A wheeled robot backs onto a dock to charge, and this part carries its contact block below the chassis. The chassis plate is 8 mm thick, with its underside 206 mm above the road; its straight rear edge is 292 mm long and has two M4 threads, 25 mm either side of the middle and 210 mm above the road. The contact block is 84 mm wide and 40 mm high, weighs 120 g, and must sit with its centre 120 mm above the road. It has M4 threads 34 mm either side of that centre, and its 4 mm lead leaves from the back. The dock presses on it with 20 N. Nothing may hang lower than 45 mm above the road, where there is spray and grit. Fifty a year.

A flat plate does this job: the chassis edge and the back of the contact block are parallel, so I laser-cut it and bend nothing. It is 92 mm wide, 4 mm more than the block on each side, and runs from the top of the chassis at 214 mm down to 70 mm.

The dock's push decides the thickness. The plate is free below the chassis, 86 mm above the contacts, so 20 N makes 1.7 N m. At 2 mm thick the section modulus is 92 × 4 / 6 = 61 mm³, and the stress is 28 MPa. It gives about 1 mm, which sprung contacts follow easily.

Four 4.5 mm holes take the M4 screws, and a 20 mm hole behind the block passes the lead. The corners have a 3 mm radius. 5052 sheet with powder coat stands up to spray.

CAD program (build123d, mm):

```python
"""Rear skirt."""

import math
from functools import cache
from types import SimpleNamespace as Sizes
from build123d import *

PITCH = {2: 0.4, 2.5: 0.45, 3: 0.5, 4: 0.7, 5: 0.8, 6: 1, 8: 1.25, 12: 1.75}
CLEAR = {2: 2.4, 2.5: 2.9, 3: 3.4, 4: 4.5, 5: 5.5, 6: 6.6, 8: 9}


def joint_size(**given):
    """Sizes of the joint that steers a wheel under the chassis. Only its step counts here: it sets the chassis plate's height."""
    j = Sizes(**given)
    j.cross_front = j.flange_t + 1
    j.cross_back = j.cross_front + j.cross[2]
    j.boss_front = j.cross_back + RING_NUT.t + RING_NUT.gap
    j.boss_back = j.boss_front + BOSS_T
    j.washer_back = j.boss_back + WASHER_T
    j.spline_back = j.boss_front + j.cup
    j.spline_front, j.cam_front = j.spline_back - j.spline_w, j.spline_back - j.cam_w
    j.step = j.spline_back + 2
    j.ball_back = j.step + BALL_W
    j.stack_front = j.ball_back + 1.5
    j.stack_back = j.stack_front + j.stack
    j.case_end = j.stack_back + j.overhang + 1.3
    j.rear_ball = j.stack_back + 1
    j.brake_front = j.rear_ball + BALL_W + WAVE_T + 1
    j.shaft_end = j.brake_front + j.brake_t + 1
    j.ring_back = j.shaft_end + 1.7
    j.board_z = j.ring_back + 1.5
    j.bell_end = j.board_z + BOARD_T
    j.rim = j.bell_end + 3
    j.length = j.rim + 4
    j.mount_pcd, j.rear_pcd = (j.od + j.body_d) / 2, (j.body_d + j.stator_d) / 2
    j.board_pcd, j.hat_d, j.room_d = j.board_d - 5, j.board_d + 2, j.board_d - 9
    j.lead_z, j.pin_foot = j.bell_end + NOTCH_H / 2, j.rim - 0.3 - j.pin
    j.mouth_d, j.groove_d = j.pilot - 3, j.tube[0] + X_RING.groove
    return j


BALL_W = 5
WAVE_T = 0.7
BOARD_T = 1.6
NOTCH_H = 4.6
RING_NUT = Sizes(t=2.3, wall=3, pitch=0.5, gap=0.2, notch=(4, 1.2), run_on=0.8)
BOSS_T, WASHER_T = 2, 1.5
X_RING = Sizes(cord=1.78, groove=3.1, width=2)
LARGE = joint_size(od=84, body_d=70, flange_d=48, flange_t=8, out_pcd=40, out_m=4, pilot=16, dowel=3, dowel_l=10, seal_d=54, cross=(30, 55, 10), cup=14.5, cam_w=5.5, spline_w=7.5, spline_pcd=62, teeth_d=50.8,
                   boss_d=32, boss_bore=16, boss_pcd=23, boss_m=4, m=3, tie=35, tie_seat=6, tube=(12, 10), ball=(17, 26), stator_d=60, stack=10, overhang=4.5, stator_rim=1.8, gap_d=43, air_gap=0.6, rotor_bore=33,
                   brake_t=9, board_d=48, pin=24, plug_slot=(5, 13), motor_lead=2.6, ratio=100, rated=28, peak=41, speed=120)
STEERING = LARGE  # the chassis plate rests on this joint's step
STEER_FACE = 168
CHASSIS_Z, CHASSIS_T = STEER_FACE + STEERING.step, 8
CHASSIS_TOP = CHASSIS_Z + CHASSIS_T
CHASSIS = ((0, -294), (310, -294, 42), (310, 18, 6), (146, 268), (0, 268))
SKIRT_T = 2
SKIRT_SCREW_Z = CHASSIS_Z + CHASSIS_T / 2
REAR_SKIRT_SCREWS = (-25, 25)
REAR_SKIRT = (46, 70)
CHARGER_Z, CHARGER_SCREW = 120, 34
CUT = Mode.SUBTRACT
X, Y, Z = Vector(1, 0, 0), Vector(0, 1, 0), Vector(0, 0, 1)
FAR = 2000


def aim(origin, z_dir=Z, x_dir=None):
    """The place whose z axis points along z_dir."""
    z_dir = Vector(z_dir).normalized()
    x_dir = Vector(x_dir) if x_dir is not None else X if abs(z_dir.X) < 0.9 else Y
    return Location(Plane(Vector(origin), x_dir=x_dir - z_dir * z_dir.dot(x_dir), z_dir=z_dir))


def outline(corners, radius=0):
    """A flat face through corners (u, v) or (u, v, radius), rounded at each."""
    points, edges, ends = [Vector(*c[:2]) for c in corners], [], []
    for k, c in enumerate(corners):
        r, here = c[2] if len(c) > 2 else radius, points[k]
        a, b = (points[k - 1] - here).normalized(), (points[(k + 1) % len(points)] - here).normalized()
        half = math.radians(a.get_angle(b)) / 2
        run = r / math.tan(half)
        ends.append((here + a * run, here + (a + b).normalized() * (r / math.sin(half) - r) if r else None, here + b * run))
    for k, (start, middle, end) in enumerate(ends):
        if middle is not None:
            edges.append(Edge.make_three_point_arc(start, middle, end))
        if (ends[(k + 1) % len(ends)][0] - end).length > 1e-6:
            edges.append(Edge.make_line(end, ends[(k + 1) % len(ends)][0]))
    return Face(Wire(edges))


def prism(face, axis, start=-FAR, end=FAR):
    """The face drawn out along an axis. Across x it is read as (y, z), across y as (x, z)."""
    plane = {"x": Plane.YZ.offset(start), "y": Plane.XZ.offset(-start), "z": Plane.XY.offset(start)}[axis]
    return Solid.extrude(plane * face, {"x": X, "y": Y, "z": Z}[axis] * (end - start))


def oblong(u0, u1, v0, v1, radius=0):
    return outline([(u0, v0), (u1, v0), (u1, v1), (u0, v1)], radius)


def holes(piece, spots, way, d, depth, kind="drill", blind=False, spot=None, sunk=0, point=0):
    """Holes from spots along way, noted on the piece. kind: drill, tap, ream or bore; spot: a counterbore (diameter, depth); sunk: the diameter of a 90 degree mouth; point: the depth of the drill's cone."""
    way, spots, cutters = Vector(way), [Vector(s) for s in spots], []
    piece.holes = [*getattr(piece, "holes", []), Sizes(spots=spots, way=way, d=d, depth=depth, kind=kind, blind=blind, spot=spot, sunk=sunk)]
    mouth = [(spot[0] / 2, 0), (spot[0] / 2, spot[1]), (d / 2, spot[1])] if spot else [(sunk / 2, 0), (d / 2, (sunk - d) / 2)] if sunk else [(d / 2, 0)]
    core = (d - PITCH[d]) / 2 if blind and kind == "tap" else 0
    floor = [(core, depth), (core, depth + 2 * PITCH[d]), (0, depth + 2 * PITCH[d])] if core else [(0, depth + point)]
    cutter = Solid.revolve(Plane.XZ * outline([(0, 0), *mouth, (d / 2, depth), *floor]), 360, Axis.Z)
    add([aim(s, way) * cutter for s in spots], mode=CUT)


def finished(piece):
    """The piece's solid, with its turned profile and its holes."""
    part = piece.part
    part.profile, part.holes = getattr(piece, "profile", None), getattr(piece, "holes", [])
    return part


@cache
def make_rear_skirt():
    y = CHASSIS[-1][1]
    with BuildPart() as piece:
        add(prism(oblong(-REAR_SKIRT[0], REAR_SKIRT[0], REAR_SKIRT[1], CHASSIS_TOP, 3), "y", y, y + SKIRT_T))
        holes(piece, [(x, y, SKIRT_SCREW_Z) for x in REAR_SKIRT_SCREWS] + [(side * CHARGER_SCREW, y, CHARGER_Z) for side in (1, -1)], Y, CLEAR[4], SKIRT_T)
        holes(piece, [(0, y, CHARGER_Z)], Y, 20, SKIRT_T)
    return finished(piece)


result = make_rear_skirt()
```
